This lid closes a 3 kg wheelchair battery and hangs it under a frame rail, so that it can be drawn forward and taken off by hand. Heights are from the lid's lower rim, lengths from its middle: two fixed posts at ±50 mm have 20 mm necks and 28 mm heads, 3 mm thick, whose undersides are at 32.3 mm; the rail's underside is at 45 mm, with a hole at +116 mm for a spring catch in a 12 mm body, 32 mm long. The case below has a 206 x 83 mm flange, screwed from underneath at ±94, ±27 mm over a seal squeezed to 2 mm, with a recess 7.7 mm across and 1 mm deep at each screw; the cell holders' top is at -6.5 mm, with firm spots at ±57, ±30 mm and a board, 100 x 64 mm, standing 8 mm higher in the middle. An M16 fuse holder reaches 22 mm inside, a cable gland behind the case reaches back to -112 mm, and a tyre runs 50 mm outboard, with its front edge at -24 mm beside the lid and at -9 mm lower down. It sees splashes; 300 a year.

Lithium cells call for a flame-retardant plastic. I mould the lid in ABS V0 with 2.5 mm walls, 206 x 83 x 32 mm, which clears the tyre by 8.5 mm.

Two shoes on the roof carry the weight. Their lips, 3 mm thick, reach 3.7 mm over the post heads on each side. The front shoe is closed ahead of its post and stops the battery when home. The shoes are short, so both posts are clear after 32 mm of travel, and from there the hand carries the battery. At 82 mm the lid is 3 mm ahead of the tyre. The battery then goes 34 mm outboard, 24 mm further forward to bring the gland past the tyre, and out sideways. A rib under each shoe ties it to both side walls.

A nose in front holds the catch. It rises to 44 mm, 1 mm under the rail, so the pin needs little reach. Its hole is drafted for moulding, and the catch is bonded in.

Four hollow pillars end 0.5 mm above the pack's firm spots. They keep the cells off the fuse holder if the battery is carried upside down. Four bosses take the screws, and reach through the seal to set its squeeze.

The part in build123d (millimetres):

```python
"""Battery lid."""

import math
from collections import namedtuple
from functools import cache
from build123d import *

RIGHT, LEFT = SIDES = (-1, 1)
DRAFT = 1
SEAM = 2
TOP_H = 34
TOP_Z = 152
EYE_BORE = 12
EYE_W = 32
BATTERY_Z = 90
CASE_H = 106
CASE_WALL = 2.5
LID_L, LID_B, LID_H, POSTS_X, POST_D = 206, 83, 32, (-50, 50), 20
EAR_SCREWS = tuple((x, y) for x in (-94, 94) for y in (-27, 27))
NOSE_X = 116
NOSE_W = 18
POST_HEAD_D, POST_HEAD_T, SHOES_X, SHOE_PLAY = 28, 3, ((-68, -47), (38, 67)), 0.3
FUSE_AT = (0, 25)
LID_RIB_H = 14
CELL_PITCH = 19
HOLDER_Y = 30
PACK_H = 5 * CELL_PITCH + 4
PACK_PLAY = 0.5
PACK_HELD_X = 57
PILLAR_D = 10
PILLAR_BORE = 7
Hole = namedtuple("Hole", "at along d depth tap ream sink pointed", defaults=(0, False, 0, False))  # tap: depth of thread; sink: countersink across; pointed: ends in the drill's cone
X = Vector(1, 0, 0)
Z = Vector(0, 0, 1)


def tan(degrees):
    return math.tan(math.radians(degrees))


def oblong(w, h, r=0, wall=0, at=(0, 0)):
    with BuildSketch() as section, Locations(at):
        RectangleRounded(w, h, r) if r else Rectangle(w, h)
        if wall:
            RectangleRounded(w - 2 * wall, h - 2 * wall, r - wall, mode=Mode.SUBTRACT)
    return section.sketch


def outline(*corners):
    """A polygon; a third number rounds that corner."""
    area = sum(a[0] * b[1] - b[0] * a[1] for a, b in zip(corners, corners[1:] + corners[:1]))
    with BuildSketch() as shape:
        Polygon(*[c[:2] for c in corners[:: 1 if area > 0 else -1]], align=None)
        for x, y, r in (c for c in corners if len(c) > 2):
            fillet(shape.vertices().sort_by_distance((x, y, 0))[0], r)
    return shape.sketch


def drill(*holes):
    sinks = [Solid.make_cone(h.sink / 2 + 1, h.d / 2, (h.sink - h.d) / 2 + 1, Plane(h.at - h.along, z_dir=h.along)) for h in holes if h.sink]
    points = [Solid.make_cone(h.d / 2, 0, h.d / 2 / tan(59), Plane(h.at + h.along * h.depth, z_dir=h.along)) for h in holes if h.pointed]
    for cutters in filter(None, (sinks, points, [Solid.make_cylinder(h.d / 2, h.depth, Plane(h.at, z_dir=h.along)) for h in holes])):
        add(cutters, mode=Mode.SUBTRACT)


def cone(x, y, d, z_from, z_to, draft=DRAFT):
    """A drafted boss or pin, d across at z_from and slimmer at z_to."""
    height = abs(z_to - z_from)
    return Solid.make_cone(d / 2, d / 2 - height * tan(draft), height, Plane((x, y, z_from), X, Z * (z_to - z_from)))


def drafted(shape, z_from, z_to, draft=DRAFT, mode=Mode.ADD):
    """Extrudes a sketch along Z so that it is slimmer at z_to."""
    face = (Plane.XY.offset(z_from) * shape).face()
    add(Solid.extrude_taper(face if (face.normal_at().Z > 0) == (z_to > z_from) else -face, Z * (z_to - z_from), draft), mode=mode)


def slab(shape, thickness, plane=Plane.XY, mode=Mode.ADD):
    """Extrudes a sketch to both sides of a plane."""
    extrude(plane * shape, thickness / 2, both=True, mode=mode)


RAIL_BOTTOM = TOP_Z - TOP_H / 2


def corners(size, at=(0, 0)):
    return [(at[0] + i * size[0] / 2, at[1] + j * size[1] / 2) for i in SIDES for j in SIDES]


PILOT = 1
FLOOR_Z = CASE_WALL - CASE_H
POST_GAP = RAIL_BOTTOM - BATTERY_Z - LID_H
NOSE_TOP = LID_H + POST_GAP - 1
NOSE_FOOT = NOSE_TOP - EYE_W
FUSE_HOLE = Hole((*FUSE_AT, LID_H), -Z, 16.2, CASE_WALL)
PILLARS, PILLAR_FOOT = corners((2 * PACK_HELD_X, 2 * HOLDER_Y)), FLOOR_Z - SEAM + PACK_H + PACK_PLAY


def shoe_way(width, height, end=POSTS_X[1] + POST_HEAD_D / 2):
    """The way of the posts along the top of the lid, up to the front shoe's stop."""
    return Solid.make_box(LID_L, width + 2 * SHOE_PLAY, height + SHOE_PLAY, Plane((end - LID_L, -width / 2 - SHOE_PLAY, LID_H)))


def shoe_grooves():
    """Under the lips; they run out on both sides of the stop."""
    return shoe_way(POST_HEAD_D, POST_HEAD_T, LID_L / 2) - shoe_way(POST_D, POST_HEAD_T, LID_L / 2)


@cache
def nose_room():
    """Room for the catch's body and its knob."""
    with BuildPart() as room:
        slab(outline((LID_L / 2, 0), (NOSE_X + NOSE_W, 0), (NOSE_X + NOSE_W - 1, NOSE_FOOT), (LID_L / 2 + 0.4, NOSE_FOOT)), 2 * NOSE_W, Plane.XZ)
        add(cone(NOSE_X, 0, EYE_BORE + 0.65, NOSE_FOOT, NOSE_TOP, 0.55))
        drafted(oblong(4.2, NOSE_W - 2 * CASE_WALL - 1, 1, at=(LID_L / 2 + 2.6, 0)), NOSE_FOOT, NOSE_TOP - CASE_WALL)
    return room.part


@cache
def make_battery_lid():
    """Two shoes slide onto the heads of the posts; the nose holds the catch, whose pin enters the top rail."""
    ceiling, root = LID_H - CASE_WALL, LID_L / 2 - 2
    with BuildPart() as lid:
        drafted(oblong(LID_L, LID_B, 10), 0, LID_H, 2)
        fillet(lid.faces().sort_by(Axis.Z)[-1].edges(), 5)
        drafted(outline((root, -NOSE_W / 2), (NOSE_X + NOSE_W / 2, -NOSE_W / 2, 8), (NOSE_X + NOSE_W / 2, NOSE_W / 2, 8), (root, NOSE_W / 2)), 0, NOSE_TOP, 0.6)
        for rear, front in SHOES_X:
            drafted(oblong(front - rear, POST_HEAD_D + 7, 1, at=((rear + front) / 2, 0)), LID_H, LID_H + 2 * POST_HEAD_T + SHOE_PLAY)
        add([nose_room(), *shoe_grooves().solids(), shoe_way(POST_D, 2 * POST_HEAD_T)], mode=Mode.SUBTRACT)
        with BuildPart(mode=Mode.SUBTRACT) as room:
            drafted(oblong(LID_L - 2 * CASE_WALL, LID_B - 2 * CASE_WALL, 10 - CASE_WALL), 0, ceiling, 2)
            fillet(room.faces().sort_by(Axis.Z)[-1].edges(), 5 - CASE_WALL)
        add([cone(x, y, 7.6, ceiling + 1, -SEAM - PILOT, 0.6) for x, y in EAR_SCREWS])
        for ends in SHOES_X:  # a rib under each shoe ties it to both walls
            drafted(oblong(1.9, LID_B - 4.5, at=(sum(ends) / 2, 0)), ceiling + 0.3, LID_H - LID_RIB_H, 0.6)
        add([cone(x, y, PILLAR_D, ceiling + 1, PILLAR_FOOT, 0.6) for x, y in PILLARS])  # they keep the cell pack down
        add([cone(x, y, PILLAR_BORE, PILLAR_FOOT, ceiling, 0.6) for x, y in PILLARS], mode=Mode.SUBTRACT)
        add([cone(x, y, 2.9, -SEAM - PILOT, ceiling - 2, 0.5) for x, y in EAR_SCREWS], mode=Mode.SUBTRACT)
        drill(FUSE_HOLE)
    return lid.part


result = make_battery_lid()
```
